Two cranks in a gripper are joined by a rod, and each needs a pin for the rod's end. Measure from the crank's outer face, inward.

- The crank is 20 mm thick with a 12 mm reamed hole. The pin stays in it for good.
- The rod end's ball has a 12 mm bore, is 16 mm wide and lies against the crank's inner face. It must come off by hand tools, sliding inward.
- Worst load: 3.8 kN across the pin, at the ball's middle, if the gripper jams.
- A wall stands 5 mm outside the outer face. Inward, the next part is 66 mm from the datum.
- Dust, no greasing. 400 a year.

The load acts 8 mm from the crank: 3,800 N × 8 mm in a 12 mm pin is 180 MPa. The press seat ends 2 mm inside the crank, where it comes to 225 MPa. I use 420 stainless, turned, hardened to 45 HRC and ground, which carries this and resists wear from the ball.

The seat is 12.03 mm for a press fit in the crank. A short taper then leads down to 11.97 mm, so the ball slides on freely. A head 16 mm across stops the pin at the outer face; at 2 mm thick it leaves 3 mm to the wall.

A circlip groove starts 0.2 mm beyond the ball. With the clip off, the rod end slides inward. The pin ends at 39.5 mm, so the 16 mm ball has ample room to pass it.

The model, in build123d:

```python
"""Crank pin. Its head bears on the crank at z = 0; a circlip keeps the rod end on it."""

from build123d import *

LEAD_IN = 0.5
TIE_CLIP = (11.5, 1, 1.1)
CRANK_T = 20
CRANK_PIN_HEAD, CRANK_PIN_HEAD_T, CRANK_PIN_LONG, TIE_PLAY = 16, 2, 39.5, 0.2
SMALL_EYE = dict(bore=12, ball=22.2, wide=16, ring=12, outer=32, long=50, shank=17.5, af=19, deep=22)  # ISO 12240-4 K


def section(*points):
    """A half section through the Z axis, from (diameter, z) points."""
    with BuildSketch(Plane.XZ) as sketch:
        Polygon(*[(d / 2, z) for d, z in points], align=None)
    return sketch.sketch


CRANK_PIN_SEAT, CRANK_PIN_FIT = SMALL_EYE["bore"] + 0.03, SMALL_EYE["bore"] - 0.03  # pressed in the crank, a slip fit in the rod end
CRANK_PIN_STEP, CRANK_PIN_GROOVE = CRANK_T - 2, CRANK_T + SMALL_EYE["wide"] + TIE_PLAY

c, groove = LEAD_IN, CRANK_PIN_GROOVE + TIE_CLIP[2]
with BuildPart() as pin:
    revolve(section((0, -CRANK_PIN_HEAD_T), (CRANK_PIN_HEAD, -CRANK_PIN_HEAD_T), (CRANK_PIN_HEAD, 0), (CRANK_PIN_SEAT, 0), (CRANK_PIN_SEAT, CRANK_PIN_STEP),
                    (CRANK_PIN_FIT, CRANK_PIN_STEP + 1), (CRANK_PIN_FIT, CRANK_PIN_GROOVE), (TIE_CLIP[0], CRANK_PIN_GROOVE), (TIE_CLIP[0], groove), (CRANK_PIN_FIT, groove),
                    (CRANK_PIN_FIT, CRANK_PIN_LONG - c), (CRANK_PIN_FIT - 2 * c, CRANK_PIN_LONG), (0, CRANK_PIN_LONG)), Axis.Z)

result = pin.part
```
